- Purpose: a dark mark on each outer side of a robot's white camera housings, so that people nearby see which way the cameras look.
- Datum: the tilt axis; y runs toward the lens, z up.
- Seat: a flat-floored recess, 4 mm below the housing's skin at its deepest. It is open at the front, y = 102, and ends at y = -30.
- Height of the recess: z = -14 to 21 at the front, -12 to 14 at the rear, with rounded rear corners.
- The skin curves gently, so the mark must stay below it at both ends.
- One design should serve the left and the right side.
- Sun, rain and wiping; no load.
- Quantity: 160 a year.

To show a direction, the mark has to look different at its two ends. I make it 30 mm high at the lens and 13 at the rear, over a length of 119, so it widens toward the view.

It is black acrylic sheet, 2 mm thick. In a recess 4 mm deep its face stays 1 to 2 mm below the skin, and the curve of the housing doesn't expose an edge. The colour goes right through, so wiping can't wear it off.

The front end is cut straight, to finish level with the housing at y = 102. The upper edge bends through a radius of 120, and the rear corners have radii of 5 and 6. Above, below and behind it, at least 1.9 mm of the recess stays free, which forgives the paint and the placing by hand.

A flat sheet has no left or right: turned over, the same laser-cut piece fits the other side. It is bonded over its whole back.

The part in CadQuery (millimetres):

```python
"""Pod stripe, the mark on a camera housing. Drawn flat: x is the brief's y, y is the brief's z, both from the tilt axis, and the thickness runs along z from 0."""

import cadquery as cq

POD_ROWS = [(-127, 107, 127, -3, 17, 9), (-124, 97, 136, -14, 27, 17), (-117, 84, 145, -29, 41, 27), (-100, 73, 153, -44, 54, 31), (-70, 66, 159, -54, 64, 30), (-35, 64, 162, -60, 69, 27),
            (0, 64, 163, -63, 72, 24), (35, 64, 163, -64, 73, 21), (70, 64, 163, -64, 73, 19), (102, 64, 162, -62, 72, 18)]
POD_FRONT = POD_ROWS[-1][0]
STRIPE = [(POD_FRONT, 19), (30, 17, 120), (-17, 10, 5), (-17, -3, 6), (POD_FRONT, -11)]
STRIPE_T = 2

stripe = cq.Workplane("XY").polyline([corner[:2] for corner in STRIPE]).close().extrude(STRIPE_T)
for x, y, radius in STRIPE[1:4]:
    stripe = stripe.edges("|Z").edges(cq.selectors.NearestToPointSelector((x, y, STRIPE_T / 2))).fillet(radius)

result = stripe
```
